Behind the head of a placement machine, pallets of trays are drawn forward out of a magazine through a low portal. The portal's crossbar holds plates that stop other pallets from being pushed out. This part is the portal's outer leg, one at each end.

- It stands on a foot plate whose top is 6 mm above the bed and carries a 20 mm square steel crossbar whose underside is 405 mm above the bed. A 20 mm square tie runs straight back from the leg's top end.
- A pallet's edge passes 19 mm inside the leg's axis; the magazine's wall begins 20 mm behind that axis.
- A pallet shoved by hand can push the crossbar forward with 100 N. Assume one leg takes it all.
- The crossbar should move no more than 2 mm.
- Mild steel neighbours, painted; 400 legs a year.

Stiffness decides the section. As a cantilever of 399 mm, a 20 × 20 × 3 mm box tube with rounded corners has about 8,800 mm⁴ and bends 1.1 mm under 100 N. The stress at the foot is 100 × 399 / 880 = 45 MPa, far below the yield of S235.

The 20 mm width also suits the neighbours. It matches the crossbar, so the welds run along flush faces. It leaves 9 mm to the passing pallet and 10 mm to the magazine's wall.

The leg is simply sawn square at both ends and welded, without holes; the foot plate and crossbar carry all the fastenings. Stock tube needs no tooling, and length is the only size to hold: 399 mm, which sets the crossbar's height.

CAD program (build123d, mm):

```python
"""Outer upright. z counts from the floor, 690 below the bed's top; x and y from the leg's axis."""

import math
from build123d import *

UP = (0, 0, 1)
FRONT = (0, -1, 0)
BACK = (0, 1, 0)
RIGHT = (1, 0, 0)


def pair(half, about=0):
    return (about - half, about + half)


def seats(way, x, y, z):
    """A grid of places on a face that looks along way; each of x, y, z is one number or several."""
    xs, ys, zs = (v if isinstance(v, (list, tuple)) else [v] for v in (x, y, z))
    across = (0, 1, 0) if way[0] else (1, 0, 0)
    return [Plane((a, b, c), across, way).location for a in xs for b in ys for c in zs]


BED_TOP = 690
MAGAZINE_X = pair(200)
UPRIGHT, UPRIGHT_WALL, UPRIGHT_FOOT_T, UPRIGHT_Y, UPRIGHT_TOP = 20, 3, 6, (1150, 1345), (1095, 1342)  # of each pair, the first is for this leg's portal, the second for a taller one behind it
UPRIGHT_X = [x for middle in MAGAZINE_X for x in pair(163, middle)]
FENCE_SCREW_X = {-1: pair(70), 1: (-70, -35)}
SHIELD_UNDER = 1130
SHIELD_T = 3
SHIELD_BACK = UPRIGHT_Y[1] - UPRIGHT / 2
SHIELD_SCREWS = seats(FRONT, [MAGAZINE_X[0] + x for x in FENCE_SCREW_X[-1]], SHIELD_BACK - SHIELD_T, UPRIGHT_TOP[1] + UPRIGHT / 2) + seats(FRONT, UPRIGHT_X[0], SHIELD_BACK - SHIELD_T, SHIELD_UNDER + 20)
HIGH = (Align.CENTER, Align.CENTER, Align.MAX)
CUT = Mode.SUBTRACT


def drill(places, d, depth):
    with Locations(*places):
        Cylinder(d / 2, depth, align=HIGH, mode=CUT)


def outline(points):
    """A sketch through corners (u, v), or (u, v, radius) for a rounded one."""
    corners = []
    for k, (u, v, *radius) in enumerate(points):
        here = Vector(u, v)
        if not radius:
            corners.append([here])
            continue
        back, on = ((Vector(*points[n % len(points)][:2]) - here).normalized() for n in (k - 1, k + 1))
        half = math.acos(back.dot(on)) / 2
        leg, rise = radius[0] / math.tan(half), radius[0] / math.sin(half) - radius[0]
        corners.append([here + back * leg, here + (back + on).normalized() * rise, here + on * leg])
    with BuildSketch() as sketch:
        with BuildLine():
            for corner, following in zip(corners, corners[1:] + corners[:1]):
                if len(corner) == 3:
                    ThreePointArc(*corner)
                if (following[0] - corner[-1]).length > 1e-6:
                    Line(corner[-1], following[0])
        make_face()
    return sketch.sketch


def rounded(u, v, radius):
    return outline([(u[0], v[0], radius), (u[1], v[0], radius), (u[1], v[1], radius), (u[0], v[1], radius)])


def prism(sketch, axis, span, mode=Mode.ADD, taper=0):
    """Extrudes a sketch along x (drawn in y, z), y (drawn in x, z) or z (drawn in x, y), from span[0] to span[1]."""
    plane, way = {"x": (Plane.YZ.offset(span[0]), RIGHT), "y": (Plane.XZ.offset(-span[0]), BACK), "z": (Plane.XY.offset(span[0]), UP)}[axis]
    extrude(plane * sketch, abs(span[1] - span[0]), Vector(way) * math.copysign(1, span[1] - span[0]), taper=taper, mode=mode)


def box_tube(axis, u, v, wall, span):
    prism(rounded(u, v, 1.5 * wall), axis, span)
    prism(rounded((u[0] + wall, u[1] - wall), (v[0] + wall, v[1] - wall), 0.5 * wall), axis, span, CUT)


low = BED_TOP + UPRIGHT_FOOT_T
high = UPRIGHT_TOP[0]
tapped = False

with BuildPart() as upright:
    box_tube("z", pair(UPRIGHT / 2), pair(UPRIGHT / 2), UPRIGHT_WALL, (low, high))
    if tapped:
        drill(seats(FRONT, 0, -UPRIGHT / 2, SHIELD_SCREWS[-1].position.Z), 4, UPRIGHT_WALL)

result = upright.part
```
